Exhaust argon from a crystal furnace carries mercury vapour, which a small canister of carbon pellets takes out at close to atmospheric pressure. This part is the canister's floor and also its mount. From the canister's axis, the stainless shell above is a tube of 76 mm outside diameter and 1.5 mm wall, and the steel plate below has two M5 threads, 52 mm to the left and right, for button screws with 9.5 mm heads. A dip tube ends 3 mm above the floor, a gap that must stay narrower than a pellet. The plate's rear edge is 53 mm behind the axis, and the furnace vessel is 67 mm in front. The load is the canister's own weight and the pull of three hoses; 12 are made a year.

One flat plate can both close the tube and hold it down, which saves a separate bracket. I cut it by laser from 3 mm 304 sheet. Mercury attacks aluminium and copper, and 304 welds directly to the stainless shell.

The plate is 124 x 86 mm. Across the short side it stands out 5 mm beyond the 76 mm tube, a ledge for a gas-tight fillet weld all round. The long side makes room for the screws: with their centres at 52 mm, the 9.5 mm heads begin 47 mm from the axis, 9 mm outside the shell, so weld and key both have space. The 5.5 mm holes keep 7 mm of metal to the ends.

The inside is left plain and flat, because a dished or stepped floor would change the 3 mm gap under the dip tube. The corners are rounded to 20 mm.

The part in FreeCAD (millimetres):

```python
"""Mercury trap foot."""

import FreeCAD as App
import Part
from FreeCAD import Vector

CLEAR = {3: 3.4, 4: 4.5, 5: 5.5, 6: 6.6, 8: 9, 10: 11, 12: 13}
MERCURY_FOOT_T = 3
MERCURY_SCREWS = [(-52, 0), (52, 0)]
MERCURY_FOOT = (124, 86, 20)


def drill(shape, d, starts, depth):
    return shape.cut([Part.makeCylinder(d / 2, depth, Vector(*p, 0)) for p in starts])


def slab(w, h, r, start, end):
    """A block centred on the origin, with round upright corners."""
    block = Part.makeBox(w, h, end - start, Vector(-w / 2, -h / 2, start))
    upright = [e for e in block.Edges if abs(e.BoundBox.ZLength - (end - start)) < 1e-3]
    return block.makeFillet(r, upright)


foot = slab(*MERCURY_FOOT, 0, MERCURY_FOOT_T)
foot = drill(foot, CLEAR[5], MERCURY_SCREWS, MERCURY_FOOT_T)

result = foot
Part.show(result)
```
